An aileron servo has to be carried inside a drone's right wing, and the hole it goes in by must be closed flush. Measure from the servo's output axis at its top face, which looks outboard.

The servo lies on its side, 7.5 mm deep below the axis. Its lugs have M2.5 holes level with the axis, 12.25 mm ahead and 31.75 behind, and rest on faces 9 mm inboard. The wing's recess runs from 39.2 mm behind to 18.2 ahead and from 49.2 inboard to 25.2 outboard. Its seat is 7.7 mm below the axis, the wing's surface 10.5. An opening within the seat, from 37 behind to 17 ahead and from 35.5 inboard to 11 outboard, lets the servo in. M3 threads in the seat lie 10.5 behind, 42 inboard and 18 outboard.

A 3 mm thick arm, 1.5 mm off the top face and 16 long, hangs through to the outside and swings 20 degrees each way. Stall torque is 2.4 N m. Volume is 60 a year, outdoors.

Cover and servo bracket can be one piece, so the servo comes out with its cover and the wing needs no second bracket. At 60 a year that piece is sintered PA12, built on end so that the plate stays flat.

The plate is 57 × 74 mm and 2.8 mm thick, which fills the recess from seat to surface. It leaves 0.2 mm above it for the servo's case. Two posts of 8 × 9 mm rise 11.7 mm from it and carry M2.5 inserts level with the axis. At stall the servo's 2.4 N m acts across screws 44 mm apart, or 55 N on each, besides the link's own pull.

A slot of 22 × 5 mm lets the arm through. It leaves 1 mm on each side of the arm and room for the full swing. The two M3 holes are countersunk, so the screws lie flush in the airflow.

The part in build123d (millimetres):

```python
"""Right servo cover: x forward, y to the left, z up, from the wing spar's axis at the aircraft's middle.

The servo's output axis meets its top face at (-30, -1525, -5.5).
"""

from functools import cache
from build123d import *

X, Y, Z = Vector(1, 0, 0), Vector(0, 1, 0), Vector(0, 0, 1)
SIDES = (1, -1)                             # left, right
CUT = Mode.SUBTRACT
CLEAR = {2.5: 2.9, 3: 3.4, 4: 4.5, 5: 5.5}  # clearance holes
INSERT = {2.5: 5, 3: 6, 4: 8, 5: 8}         # lengths of the heat-set inserts
HINGE_X = -85
HINGE_Z = -5.5
SERVO_LUG = (-9, -7)
SERVO_HOLES = (-31.75, 12.25)
ARM_Z = (1.5, 4.5)
AILERON_LINK = 55
SERVO_Y = 1525                              # the aileron servo's top face
COVER_X, COVER_Y, COVER_Z, COVER_SCREWS = (-69, -12), (1476, 1550), (-16, -13.2), (1483, 1543)
HORN_T = 3


def turned(profile):
    """A body about Z from its (radius, z) corners."""
    return Solid.revolve(Face(Wire.make_polygon([(r, 0, z) for r, z in profile])), 360, Axis.Z)


def on(at, way, x=None):
    """The place at a point, with its z along way."""
    return Location(Plane(at, x_dir=x, z_dir=way))


def slab(x, y, z):
    """A block between two values on each axis."""
    return Solid.make_box(*(abs(b - a) for a, b in (x, y, z)), Plane(tuple(min(v) for v in (x, y, z))))


def about(middle, size):
    return middle - size / 2, middle + size / 2


def insert_hole(place, d):
    """For a heat-set insert whose face is at place, with room for the screw's tip below it."""
    return place * turned([(0, 0), (d / 2 + 0.5, 0), (d / 2 + 0.5, -INSERT[d] - 1.5), (0, -INSERT[d] - 1.5)])


SERVO_AXIS = HINGE_X + AILERON_LINK
WING_SERVOS = [on((SERVO_AXIS, s * SERVO_Y, HINGE_Z), Y * s, X) for s in SIDES]
COVER_MID = sum(COVER_X) / 2
HORN_Y = SERVO_Y + ARM_Z[0]


@cache
def make_left_servo_cover():
    """Closes the wing's underside, and carries the aileron servo on two posts"""
    seats = [WING_SERVOS[0] * Pos(x, 0, SERVO_LUG[0]) for x in SERVO_HOLES]
    with BuildPart() as cover:
        add(slab(COVER_X, COVER_Y, COVER_Z))
        add([seat * slab(about(0, 8), (-4, HINGE_Z - COVER_Z[1]), (-9, 0)) for seat in seats])
        add([insert_hole(seat, 2.5) for seat in seats], mode=CUT)
        add(slab(about(SERVO_AXIS, 22), about(HORN_Y + HORN_T / 2, HORN_T + 2), about(-16, 10)), mode=CUT)
        with Locations([on((COVER_MID, y, COVER_Z[0]), -Z) for y in COVER_SCREWS]):
            CounterSinkHole(CLEAR[3] / 2, 3.36, 4, 90)
    return cover.part


left = make_left_servo_cover()

with BuildPart() as right:
    mirror(left, about=Plane.XZ)

result = right.part
```
